- Drives and carries one side of a swivelling camera head between the arms of a fork.
- Datum: the head's middle; x outward along the swivel axis.
- Head: bore 9.0, from x = 12 to 20.7; a radial M4 set screw at x = 16.3. Within x = 12 the head is hollow and holds the camera, in gas at 1 bar.
- Fork arm: bore 11.1 from x = 21 to 24.6, then a bearing 12 × 18 × 4 at x = 25 to 29. Gas at 1 bar beyond it, sewage in the gap at x = 21.
- Drive: an idler with 30 teeth of module 0.8, 24 away, x = 30 to 34; the ratio is 1:1. A cover lies at x = 35.
- Torque: 0.9 N m at most, where a clutch slips. Swing: 125° each way.
- The head is in place first; this part enters from outside and must come out again for repair.
- 100 a year.

Because it enters from outside, every diameter must grow outward: 8.97 in the head, 11 at the seal, 12 in the bearing, then the teeth. Pin and gear are one piece, so no key or press fit is needed on so small a shaft.

It is turned from 316, since it meets sewage in the gap between head and fork. Journal and gear rim are cut in one chucking and run true, and the teeth are hobbed last. Thirty teeth of module 0.8 match the idler. At 0.9 N m they carry 75 N, which bends a 4 mm wide tooth with about 65 MPa.

A groove with an 8.6 floor holds a 1.5 mm O-ring in the fork's 11.1 bore and squeezes it by 0.25 mm. A 13.5 × 1 collar keeps the teeth off the bearing's outer ring.

A shallow spot takes the set screw, which passes the torque to the head. An M4 thread in the outer end takes a puller.

The O-ring does not guard the head's own bore, which opens to the gap at x = 20.7. So the pin is set there in a weak sealant, which fills the 0.03 play and which the puller can break. The set screw's thread is sealed too.

CAD program (CadQuery, mm):

```python
"""Gear trunnion. Its origin is the pin's inner end, 12.2 from the head's middle; z runs outward, as the brief's x does."""

import math
import cadquery as cq


def polar(radius, angle):
    return radius * math.cos(math.radians(angle)), radius * math.sin(math.radians(angle))


PITCH = {2: 0.4, 2.5: 0.45, 3: 0.5, 4: 0.7, 5: 0.8, 6: 1, 8: 1.25}
POINT = 140  # angle of the drills
EDGE = 0.3
BOND = 0.03
BACKLASH = 0.06  # in modules, off each gear
THIN_W = 2
B6701 = (12, 18, 4)
COLLAR = 1
SMALL_MODULE = 0.8
SWIVEL_TEETH = 30
SMALL_FACE = 4
FORK_GAP = 21
FORK_FLOOR = 29
TRUNNION_GROOVE = 8.6
HEAD_X = 20.7
HEAD_WELL = (24, 38)
TRUNNION_X = HEAD_WELL[0] / 2 + 0.2
TRUNNION_SCREW_X = 16.3
TRUNNION_SPOT = (4.1, 0.6)
TRUNNION = [(9 - BOND, HEAD_X - TRUNNION_X), (11, FORK_FLOOR - B6701[2] - HEAD_X), B6701[::2], (13.5, COLLAR)]  # seats of head, O-ring and bearing


def contour(steps, edge=EDGE):
    """The line (radius, z) along turned steps (diameter, length) that grow outward, with the outer corners chamfered."""
    line, before, z = [], 0, 0
    for d, length in steps:
        c = min(edge, 0.4 * (d - before) / 2, 0.3 * length)
        line += [(d / 2 - c, z), (d / 2, z + c), (d / 2, z + length)]
        before, z = d, z + length
    return line


def tip(d):
    return d / 2 / math.tan(math.radians(POINT / 2))


def tap_depths(d, screw):
    """Depth of the thread and of its core hole for a screw that enters so far."""
    pitch = PITCH[d]
    return round(screw + 1.5 * pitch + 0.1, 1), round(screw + 3 * pitch + 0.3, 1)


def tapped(d, screw, z):
    """A blind thread, down from z, for a screw that enters so far."""
    core, (thread, hole) = d - PITCH[d], tap_depths(d, screw)
    return (
        cq.Workplane("XZ", origin=(0, 0, z))
        .polyline([(0, 0), (d / 2, 0), (d / 2, -thread), (core / 2, -thread), (core / 2, -hole), (0, -hole - tip(core))])
        .close()
        .revolve(360, (0, 0), (0, 1))
    )


def flank(module, count):
    """Radius and half angle of an involute tooth at its root, and at the foot, middle and tip of its flank."""
    pitch = module * count / 2
    base, involute = pitch * math.cos(math.radians(20)), lambda a: math.tan(a) - a
    half = lambda r: math.degrees((math.pi / 2 - BACKLASH) / count + involute(math.radians(20)) - involute(math.acos(base / r)))
    foot = max(base + 0.01, pitch - 0.9 * module)
    return [(pitch - 1.25 * module, 180 / count)] + [(r, half(r)) for r in (foot, (foot + pitch + module) / 2 - 0.15 * module, pitch + module)]


def teeth(module, count, z):
    """The outline of a spur gear, 20 degrees, with a tooth on +x."""
    root, foot, middle, top = flank(module, count)
    outline = cq.Workplane("XY", origin=(0, 0, z)).moveTo(*polar(foot[0], -foot[1]))
    for turn in (360 * k / count for k in range(count)):
        outline = (
            outline
            .threePointArc(polar(middle[0], turn - middle[1]), polar(top[0], turn - top[1]))
            .threePointArc(polar(top[0], turn), polar(top[0], turn + top[1]))
            .threePointArc(polar(middle[0], turn + middle[1]), polar(foot[0], turn + foot[1]))
            .threePointArc(polar(root[0], turn + root[1]), polar(foot[0], turn + 2 * root[1] - foot[1]))
        )
    return outline.close()


TRUNNION_RING, TRUNNION_L = FORK_GAP + 0.7 - TRUNNION_X, sum(length for _, length in TRUNNION)


def trunnion():
    """It slides into the head up to its shoulder; the set screw's spot lies on the -y side."""
    pin = (
        cq.Workplane("XZ")
        .polyline([(0, 0), *contour(TRUNNION), (0, TRUNNION_L)])
        .close()
        .revolve(360, (0, 0), (0, 1))
    )
    groove = (
        cq.Workplane("XY", origin=(0, 0, TRUNNION_RING))
        .circle(TRUNNION[1][0] / 2 + 1)
        .circle(TRUNNION_GROOVE / 2)
        .extrude(THIN_W)
    )
    spot_d, spot_depth = TRUNNION_SPOT
    spot = (
        cq.Workplane("XZ", origin=(0, -TRUNNION[0][0] / 2, TRUNNION_SCREW_X - TRUNNION_X))
        .circle(spot_d / 2)
        .extrude(-spot_depth)
    )
    return pin.cut(groove).cut(spot)


PULLER = (4, 5)  # thread, and how far a puller's screw enters

result = (
    trunnion()
    .union(teeth(SMALL_MODULE, SWIVEL_TEETH, TRUNNION_L).extrude(SMALL_FACE))
    .cut(tapped(*PULLER, TRUNNION_L + SMALL_FACE))
)
```
